- Electrical contact between a plug-in fan module and the four metal walls of its bay. Two are used in each module, so 100,000 a year.
- Datum: the fan's axis. The walls are 41.5 mm from it; the module's plastic sides are at 40 mm. On the side of each frame that enters last, the plastic's edge is cut back to make room for bends: by a 0.6 mm chamfer at the rear frame, and to 39.7 mm at the front one, where a 0.4 mm steel screen with its edge at 39.3 mm lies between frame and plastic.
- The module slides in along the axis, and out again, without snagging. Both frames together may add about 20 N of friction.
- It is clamped between flat faces, by M3 screws on a 71.5 mm square.
- It must clear lugs of 1.1 x 1.2 mm at 37.1 mm from the axis on each side, 19.5 mm either way, and two 2 mm dowels 36.5 mm above the axis, 29 mm left and right.
- Air needs the middle open, 72 mm across.
- No slit longer than 10 mm. Dry indoor air.

Light, even pressure on four walls calls for many thin springs in one piece: 0.1 mm stainless 301 spring strip, cut and bent in a progressive die, then electropolished to remove burrs.

Each side has eight fingers, 8.5 mm wide at a pitch of 9.8 mm. They stand out to 42.05 mm, so the wall presses them in by 0.55 mm. With a bending length of about 6.8 mm that gives 0.8 N each. Two frames have 64 fingers: 51 N, or 15 N of friction at 0.3.

The fingers lean only 20 degrees from the sliding direction and enter root first. Their tips turn inward, so they do not catch on the way out. The bend radius is 0.6 mm, six thicknesses.

The opening is 73 mm square with 12 mm corners, which leaves metal round the screws. Notches clear the lugs and dowels. The dowels are on one side only, so a 2 mm hole in a finger marks the top row.

The model, in FreeCAD:

```python
"""Finger frame."""

from math import cos, radians, sin

import FreeCAD as App
import Part
from FreeCAD import Vector

HOLE_PITCH = 71.5
STRIP = 0.1
SCREW_HOLE = 3.4
DOWELS = [(29, 36.5), (-29, 36.5)]
PLATE = 39.3
BEND_R = 0.6
FINGERS, FINGER_PITCH, FINGER_WIDTH, TIP_R = 8, 9.8, 8.5, 2
ROOT_ANGLE, TIP_ANGLE, LEG, TIP = 70, 34, 6, 2.6
OPENING, OPENING_R = 73, 12
ROW = (FINGERS - 1) * FINGER_PITCH + FINGER_WIDTH
MARK_D, MARK_X, MARK_AT = 2, 35.5, 3
LUG_AT = (37.1, 19.5)
NOTCH_AT, NOTCH = 35.8, (2.4, 4.1)  # round the lugs and dowels


def strip_point(r, angle, leg=0, tip=0):
    """Point on the strip's side of bend radius r, where the strip has turned by angle."""
    a, lean = radians(angle), radians(ROOT_ANGLE)
    return Vector(
        PLATE + r * sin(a) + leg * cos(lean) + tip * cos(a),
        -FINGER_WIDTH / 2,
        STRIP + BEND_R - r * cos(a) + leg * sin(lean) + tip * sin(a),
    )


def thickness_edges(shape):
    """The short edges, which run through the strip's thickness."""
    return [e for e in shape.Edges if e.Length < 2 * STRIP]


def plate_box(length, width, x=0, y=0):
    """Box as thick as the strip, centred on (x, y)."""
    return Part.makeBox(length, width, STRIP, Vector(x - length / 2, y - width / 2, 0))


def finger():
    """One spring finger on the +x edge: it leans out, and its tip turns in."""
    inner, outer = BEND_R, BEND_R + STRIP
    end = ROOT_ANGLE + TIP_ANGLE
    middle = ROOT_ANGLE + TIP_ANGLE / 2

    outer_root = strip_point(outer, 0)
    outer_leg = strip_point(outer, ROOT_ANGLE)
    outer_bend = strip_point(outer, ROOT_ANGLE, LEG)
    outer_tip = strip_point(outer, end, LEG)
    outer_end = strip_point(outer, end, LEG, TIP)
    inner_end = strip_point(inner, end, LEG, TIP)
    inner_tip = strip_point(inner, end, LEG)
    inner_bend = strip_point(inner, ROOT_ANGLE, LEG)
    inner_leg = strip_point(inner, ROOT_ANGLE)
    inner_root = strip_point(inner, 0)

    profile = [
        Part.Arc(outer_root, strip_point(outer, ROOT_ANGLE / 2), outer_leg),
        Part.LineSegment(outer_leg, outer_bend),
        Part.Arc(outer_bend, strip_point(outer, middle, LEG), outer_tip),
        Part.LineSegment(outer_tip, outer_end),
        Part.LineSegment(outer_end, inner_end),
        Part.LineSegment(inner_end, inner_tip),
        Part.Arc(inner_tip, strip_point(inner, middle, LEG), inner_bend),
        Part.LineSegment(inner_bend, inner_leg),
        Part.Arc(inner_leg, strip_point(inner, ROOT_ANGLE / 2), inner_root),
        Part.LineSegment(inner_root, outer_root),
    ]
    wire = Part.Wire([curve.toShape() for curve in profile])
    strip = Part.Face(wire).extrude(Vector(0, FINGER_WIDTH, 0))
    end_face = max(strip.Faces, key=lambda f: f.CenterOfMass.z)
    return strip.makeFillet(TIP_R, thickness_edges(end_face))


def make_finger_frame():
    opening = plate_box(OPENING, OPENING)
    opening = opening.makeFillet(OPENING_R, thickness_edges(opening))
    # Notches for the lugs on all four sides, and for the dowels at the top (+y).
    side_notches = [(x, y) for x in (-NOTCH_AT, NOTCH_AT) for y in (-LUG_AT[1], LUG_AT[1])]
    end_notches = [(y, x) for x, y in side_notches] + [(x, NOTCH_AT) for x, _ in DOWELS]

    cutters = [opening]
    for x in (-HOLE_PITCH / 2, HOLE_PITCH / 2):
        for y in (-HOLE_PITCH / 2, HOLE_PITCH / 2):
            cutters.append(Part.makeCylinder(SCREW_HOLE / 2, STRIP, Vector(x, y, 0)))
    cutters += [plate_box(NOTCH[1], NOTCH[0], x, y) for x, y in side_notches]
    cutters += [plate_box(NOTCH[0], NOTCH[1], x, y) for x, y in end_notches]

    frame = plate_box(2 * PLATE, 2 * PLATE)
    frame = frame.makeChamfer(PLATE - ROW / 2, thickness_edges(frame))
    frame = frame.cut(cutters)

    spring = finger()
    springs = []
    for k in range(4):
        for i in range(FINGERS):
            y = (i - (FINGERS - 1) / 2) * FINGER_PITCH
            springs.append(spring.translated(Vector(0, y, 0)).rotated(Vector(0, 0, 0), Vector(0, 0, 1), 90 * k))
    frame = frame.multiFuse(springs)

    lean = radians(ROOT_ANGLE)
    root = Vector(MARK_X, PLATE + BEND_R * sin(lean), STRIP + BEND_R * (1 - cos(lean)))
    center = root + Vector(0, cos(lean), sin(lean)) * MARK_AT
    normal = Vector(0, -sin(lean), cos(lean))
    mark = Part.makeCylinder(MARK_D / 2, 1, center - normal * 0.5, normal)
    return frame.cut(mark)  # marks the top row


result = make_finger_frame()
Part.show(result)
```
